Inside a robot's forearm, this belt pulley turns a hollow shaft for the wrist's roll. It also supports the pulley behind it, which turns independently on the same axis.

Datum: rear face of the forearm's bulkhead, distances rearward.

- Shaft: 30 mm, ends at 14 mm, with a 3 × 3 × 8 key centred at 7 mm.
- A 30 × 47 × 9 bearing ends at 0. Only its inner ring, 35.4 mm across, may be touched.
- A retainer plate lies from 0 to 2 mm, bore 43 mm. Its M4 screws, heads 7 mm across, stand on an 80 mm circle.
- Second pulley: carried by another 30 × 47 × 9 bearing, from 15 to 24 mm. Its 68 mm flange begins at 26 mm.
- Belt: HTD 5M, 9 mm wide, from 13 to 22 mm, driven 1:1 by a 40-tooth pulley whose flange begins at 23 mm.
- Torque 1.5 N m peak, speed 2,400 rpm.
- Quantity: 300 yearly.

The belt force is only 1.5 / 0.0318 = 47 N, so aluminium 6061-T6 is strong enough. The pulley is turned, its 40 grooves are milled and its keyway broached.

A 35 mm nose, 1 mm long, touches only the inner ring of the bulkhead bearing. Behind it, the 41 mm hub turns inside the retainer with 1 mm to spare all round. An M4 set screw through the hub, opposite the keyway, holds the pulley on the shaft.

The rear is bored 47.04 mm, 9 mm deep, for the second pulley's bearing. The clearance leaves room for retaining compound. A 1 mm relief in front keeps that bearing's inner ring free.

The teeth run from 12 to 24 mm and so surround the bearing, which saves length. The one flange, 68 mm across, clears the retainer's screw heads by 2.5 mm. The driving pulley's flange guides the belt's other edge.

The part in CadQuery (millimetres):

```python
"""A4 pulley."""

import math
import cadquery as cq


def tip_d(pitch, teeth):
    """Outside diameter of an HTD pulley (ISO 13050)."""
    return round(pitch * teeth / math.pi - {5: 1.14, 8: 1.37}[pitch], 2)


SLIDE = 0.02
GROOVE, GROOVE_FLARE = (2.2, 1.6, 0.5), 7  # HTD 5M (ISO 13050): depth, root radius, tip radius; angle of the flanks
PITCH, TEETH = 5, 40
HUB, SHAFT = 41, 30
TIP = tip_d(PITCH, TEETH)
OUTSIDE = ((35, 1), (HUB, 10), (68, 12), (TIP, 24))
INSIDE = ((SHAFT, 14), (41, 15), (47 + 2 * SLIDE, 24))
EDGE = 0.5
Z0, Z1 = 12, 24
KEY_WIDE, KEY_HIGH, KEY_SUNK = 3, 3, 1.8
SCREW_D, SCREW_Z = 4, 5.5


def contour(steps, edge, side):
    """Corners (radius, z) of a stepped outside (side 1) or bore (side -1), every standing edge chamfered."""
    points, z0 = [], 0
    for k, (d, z1) in enumerate(steps):
        r = d / 2
        first = k == 0 or side * (d - steps[k - 1][0]) > 2 * edge
        last = k == len(steps) - 1 or side * (d - steps[k + 1][0]) > 2 * edge
        points += [(r - side * edge, z0), (r, z0 + edge)] if first else [(r, z0)]
        points += [(r, z1 - edge), (r - side * edge, z1)] if last else [(r, z1)]
        z0 = z1
    return points


def groove():
    """The groove on +x, with its root arc, flanks and rounded tips."""
    (deep, root, edge), tip = GROOVE, TIP / 2
    flare = math.radians(GROOVE_FLARE)
    along = cq.Vector(math.cos(flare), math.sin(flare))
    across = cq.Vector(-math.sin(flare), math.cos(flare))
    centre = cq.Vector(tip - deep + root, 0)
    beside = centre + across * (root + edge)
    corner = beside + along * (math.sqrt((tip - edge) ** 2 - beside.dot(across) ** 2) - beside.dot(along))
    outward = corner.normalized()

    foot = centre + across * root
    neck = corner - across * edge
    middle = corner + (outward - across).normalized() * edge
    crest = outward * tip
    return (
        cq.Workplane("XY", origin=(0, 0, Z0))
        .moveTo(foot.x, foot.y)
        .lineTo(neck.x, neck.y)
        .threePointArc((middle.x, middle.y), (crest.x, crest.y))
        .lineTo(crest.x + 1, crest.y)
        .lineTo(crest.x + 1, -crest.y)
        .lineTo(crest.x, -crest.y)
        .threePointArc((middle.x, -middle.y), (neck.x, -neck.y))
        .lineTo(foot.x, -foot.y)
        .threePointArc((tip - deep, 0), (foot.x, foot.y))
        .close()
        .extrude(Z1 - Z0)
    )


wheel = (
    cq.Workplane("XZ")
    .polyline(contour(OUTSIDE, EDGE, 1) + contour(INSIDE, EDGE, -1)[::-1])
    .close()
    .revolve(360, (0, 0, 0), (0, 1, 0))
)

tooth_space = groove().val()
grooves = (
    cq.Workplane("XY")
    .polarArray(0, 0, 360, TEETH)
    .eachpoint(lambda loc: tooth_space.moved(loc))
)

keyway_top = round(SHAFT / 2 + KEY_HIGH - KEY_SUNK + 0.2, 1)
keyway = cq.Workplane("XY").box(keyway_top, KEY_WIDE, Z1, centered=(False, True, False))

# An M4 hole opposite the keyway.
set_screw_hole = cq.Workplane("YZ", origin=(0, 0, SCREW_Z)).circle(SCREW_D / 2).extrude(-HUB)

result = wheel.cut(grooves).cut(keyway).cut(set_screw_hole)
```
